Inside a fishing reel, one piece carries the clutch, crank and ratchet, and is clamped between the frame ring (75 mm across) and the cover's 74.5 mm rim. Origin at the ring's centre; x forward, y away from the rod; mm.

It slips over:
- three 4.4 posts, 33.3 from the centre at 180°, 60° and −60°
- a 3.5 pin, same radius, at −120°

It holds firmly, by their tails:
- brake drum, 11.2, at (−3, 0)
- crank post, 6, at (16.81, 0)
- two guide posts, 3, at (−2, ±21.5)
- pawl post, 5, at (7, 17.5)

It gives a bearing to a 3.0 lever stub at (−17, 18.7), and anchors spring wires of 1.4 at (−22.47, 3.66) and 0.5 at (9.5, 24).

The ratchet pushes pawl post and crank post apart with 525 N. Salt water gets in. 20,000 a year.

Everything here stands on one plane, so a flat blank does the job, and one press tool fixes all the positions together. The plate is 1.5 mm brass C260, chromed. Brass gives the staked tails a firm seat without cracking.

The outline is 74.8 mm across, enough to support the cover's rim while staying inside the ring's edge. The pawl post's 525 N bears on 5 × 1.5 mm of plate, which is 70 MPa.

Holes for staked tails are close: 0.05 mm over the tail for the drum, crank post and guide posts, and 0.1 mm for the pawl post. The frame posts get 4.5 mm holes and the locating pin 3.7 mm, so the plate slides on and off by hand. The lever stub turns in 3.2 mm. The spring wires drop into holes of 1.5 and 1.2 mm. The narrowest strip, outside the frame posts' holes, is 1.85 mm, still more than the plate's thickness, so it pierces cleanly.

The model, in CadQuery:

```python
"""Mechanism plate."""

import cadquery as cq
from math import cos, radians, sin


def polar(r, angle, centre=(0, 0)):
    return centre[0] + r * cos(radians(angle)), centre[1] + r * sin(radians(angle))


RING_D = 75
SHEET = 1.5
SPIGOT_D = 4.5
PILLAR_R = 33.3
SCREWS = [polar(PILLAR_R, a) for a in (180, 60, -60)]  # the three frame posts
RIVETS = [polar(PILLAR_R, -120), SCREWS[2]]
STUB_D = SPIGOT_D - 0.1
LOCATOR_D = 3.5
STAKE_PLAY = 0.05
MODULE = 0.7
GEAR_TEETH = 45
PINION_TEETH = 11
GEAR_SHIFT = -0.1
PINION_SHIFT = 0.4
SPOOL = (-3, 0)
CENTRES = MODULE * ((GEAR_TEETH + PINION_TEETH) / 2 + GEAR_SHIFT + PINION_SHIFT)
DRIVE = (SPOOL[0] + CENTRES, 0)
DRUM_HUB = 11.2
POST_TAIL = 6
PAWL = (7, 17.5)
PAWL_TAIL = 5
PAWL_ANCHOR = (9.5, 24)
YOKE = (-2, 0)
POST_SPAN = 43
YOKE_POST_TAIL = 3
YOKE_POSTS = [(YOKE[0], side * POST_SPAN / 2) for side in (1, -1)]
ECCENTRIC_STUB = 3
TOGGLE_SPAN = 16
TOGGLE_AT = 250
TOGGLE_WIRE = 1.4
PIVOT = (-17, 18.7)
TOGGLE_ANCHOR = polar(TOGGLE_SPAN, TOGGLE_AT, PIVOT)

result = (
    cq.Workplane("XY")
    .circle((RING_D - 0.2) / 2)
    .extrude(SHEET)
    .faces(">Z")
    .workplane(origin=(0, 0, SHEET))
    .pushPoints(SCREWS)
    .hole(STUB_D + 0.1)
    .pushPoints([RIVETS[0]])
    .hole(LOCATOR_D + 0.2)
    .pushPoints([SPOOL])
    .hole(DRUM_HUB + STAKE_PLAY)
    .pushPoints([DRIVE])
    .hole(POST_TAIL + STAKE_PLAY)
    .pushPoints(YOKE_POSTS)
    .hole(YOKE_POST_TAIL + STAKE_PLAY)
    .pushPoints([PAWL])
    .hole(PAWL_TAIL + 0.1)
    .pushPoints([PIVOT])
    .hole(ECCENTRIC_STUB + 0.2)
    .pushPoints([TOGGLE_ANCHOR])
    .hole(TOGGLE_WIRE + 0.1)
    .pushPoints([PAWL_ANCHOR])
    .hole(1.2)
)
```
